- Job: ties together the upper ends of four frame tubes in a serving robot, and carries its neck and head.
- Datum: the plane of the tubes' nut flanges, at the frame's centre; y rearward.
- Tubes: M5 threads at (±80, ±20).
- On top: a neck tube, 114.3 outside and 108.3 inside, stands on the centre. Inside it a bracket is held by M4 screws at (±38, 0).
- Leads come down inside the neck and pass behind this part, from y 42 on.
- The body cover's inside is at least 15 above the datum.
- Load: a 1.3 kg head, and a 40 N push on it 197 above the datum.
- Dry and hidden. 150 a year.

All fixing points lie in one plane, so a flat plate is enough. It is laser cut from aluminium 5052-H32, then drilled and tapped.

At 4.76 thick the two M4 threads get more than one diameter, so the neck's bracket needs no nuts underneath. With M5 heads on top the stack is 7.5 high, below the cover.

The plate is 190 × 72. The length leaves 15 beyond the tube screws. The depth stops at y 36, which keeps 6 to the leads. The neck tube therefore bears on two arcs, left and right, and not on its full ring. For a push from front or rear the arm is 36.

A sideways push makes 40 × 192 = 7.7 N m at the plate. The frame tubes, 160 apart, take it as 48 N up and down. At the neck bracket's screw, 42 further in, that bends the plate with 2 N m, or 8 MPa.

The part in CadQuery (millimetres):

```python
"""Top bridge."""

import cadquery as cq

SIDES = (-1, 1)


def four(x, y):
    return [(a * x, b * y) for b in SIDES for a in SIDES]


PLATE = 4.76
CLEAR = {3: 3.4, 4: 4.5, 5: 5.5, 6: 6.6, 8: 9}
TUBE_X = 80
BRIDGE_SCREW_Y = 20
BRIDGE_SIZE = (190, 72)
NECK_FOOT_X = 38
BRIDGE_TAPS = {4: [(s * NECK_FOOT_X, 0) for s in SIDES]}


def tapped(body, table):
    for thread, points in table.items():
        body = body.pushPoints(points).hole(thread)
    return body


plate = (
    cq.Workplane("XY")
    .rect(*BRIDGE_SIZE)
    .extrude(PLATE)
    .edges("|Z")
    .fillet(8)
    .faces(">Z")
    .workplane(origin=(0, 0, PLATE))
    .pushPoints(four(TUBE_X, BRIDGE_SCREW_Y))
    .hole(CLEAR[5])
    .faces(">Z")
    .workplane(origin=(0, 0, PLATE))
)

result = tapped(plate, BRIDGE_TAPS)
```
